A downward camera on an underwater vehicle sits in a tubular housing. This part closes the housing's top, hangs it from a deck and carries the camera. Datum: the tube's axis and upper end face.

- Tube: 114.3 mm outside; bore 104.6 mm to 9 mm deep, then 103 mm from 11.5 to 24 mm. Four 4.5 mm holes, 6 mm down, at 45 degrees to the vehicle's length.
- Deck above: four 4.5 mm holes at 34 mm across and 10 mm lengthwise from the axis, and a 22 mm opening 36 mm ahead of it.
- Cable gland in that opening: M12 x 1.5, thread 12 mm long.
- Camera: 280 g, two ears for M3 screws, 28 mm to each side.
- Water at 1.2 bar outside; the inside stays dry.
- The housing is opened by hand.

Quantity: one a year.

Four groups of threads meet in this part, and all but the gland's carry weight, so I turn it from solid 6061 instead of plastic.

The spigot is 102.8 mm in diameter and 22 mm long. Its groove has a 97 mm floor for a 3.53 mm O-ring, squeezed 15% in the 103 mm bore. The ring's free outside of about 104.1 mm passes the wider mouth untouched by the screw holes. The radial M4 threads lie outside the seal and end blind, as do those for deck and camera. Only the gland's hole goes through.

The 8 mm flange bears on the tube's end and takes the water's push, 0.12 · π · 51.5² = 1.0 kN. It is 120 mm across, so its rim stands nearly 3 mm proud of the tube and gives the fingers a hold.

CAD program (CadQuery, mm):

```python
"""Camera lid."""

import math
import cadquery as cq

UP = (0, 0, 1)
DOWN = (0, 0, -1)
PITCH = {3: 0.5, 4: 0.7, 5: 0.8, 6: 1, 8: 1.25}


def tapped(at, along, size, depth, pitch=None, drilled=None):
    """A hole threaded to depth, drilled two pitches further or as far as stated."""
    pitch = pitch or PITCH[size]
    return at, along, round((size - pitch) * 20) / 20, drilled or depth + 2 * pitch, size, depth


def radial(angle, r, z):
    """A point on a cylinder about Z, at an angle from +Y, and the way inward."""
    s, c = math.sin(math.radians(angle)), math.cos(math.radians(angle))
    return (r * s, r * c, z), (-s, -c, 0)


def corners(x, y):
    return [(i, j) for i in (x, -x) for j in (y, -y)]


SENSOR_SCREWS = corners(34, 10)
CAMERA_GLAND_Y = -36
CAMERA_MOUTH_R = 52.3
PLUG_FLANGE = 8
PLUG_R = 51.4
PLUG_L = 22
PLUG_GROOVE = -17.2
PLUG_GROOVE_W = 4.7
PLUG_GROOVE_R = 48.5
PLUG_SCREW_IN = 6
PLUG_RIM_R, PLUG_SCREW_ANGLES = 60, range(45, 360, 90)  # the rims stand proud of the tube, as a hold for the fingers
PLUG_FRONT = [(PLUG_RIM_R - 1, PLUG_FLANGE), (PLUG_RIM_R, PLUG_FLANGE - 1), (PLUG_RIM_R, 0)]
PLUG_SPIGOT = [(PLUG_R - 0.7, -PLUG_L), (PLUG_R, 2 - PLUG_L), (PLUG_R, -11), (CAMERA_MOUTH_R - 0.1, -8.5), (CAMERA_MOUTH_R - 0.1, 0), (PLUG_RIM_R, 0)]
CAMERA_EARS = [(28, 0), (-28, 0)]
PLUG_HOLES = [tapped(*radial(a, CAMERA_MOUTH_R - 0.1, -PLUG_SCREW_IN), 4, 12.5) for a in PLUG_SCREW_ANGLES]
CAMERA_LID_HOLES = PLUG_HOLES + [tapped((x, y, PLUG_FLANGE), DOWN, 4, 10.5) for x, y in SENSOR_SCREWS] + [tapped((x, y, -PLUG_L), UP, 3, 8) for x, y in CAMERA_EARS] + [
    tapped((0, CAMERA_GLAND_Y, PLUG_FLANGE), DOWN, 12, 15, 1.5, drilled=PLUG_FLANGE + PLUG_L + 1)]


def turned(points):
    """A closed outline of (radius, z), revolved about Z."""
    return cq.Workplane("XZ").polyline(points).close().revolve(360, (0, 0), (0, 1))


def groove(bottom_r, outer_r, z, width):
    return turned([(bottom_r, z), (outer_r + 1, z), (outer_r + 1, z + width), (bottom_r, z + width)])


def drill(body, holes):
    """Drilled holes with their points and threads."""
    for at, along, d, depth, tap, tap_depth in holes:
        r, point = d / 2, depth + 0.3 * d
        cutter = turned([(0, -0.5), (tap / 2, -0.5), (tap / 2, tap_depth), (r, tap_depth), (r, depth), (0, point)])
        body = body.cut(cutter.val().moved(cq.Location(cq.Plane(origin=at, normal=along))))
    return body


plug = turned([(0, PLUG_FLANGE), *PLUG_FRONT, *PLUG_SPIGOT[-2::-1], (0, -PLUG_L)])
plug = plug.cut(groove(PLUG_GROOVE_R, PLUG_R, PLUG_GROOVE, PLUG_GROOVE_W))

result = drill(plug, CAMERA_LID_HOLES)
```
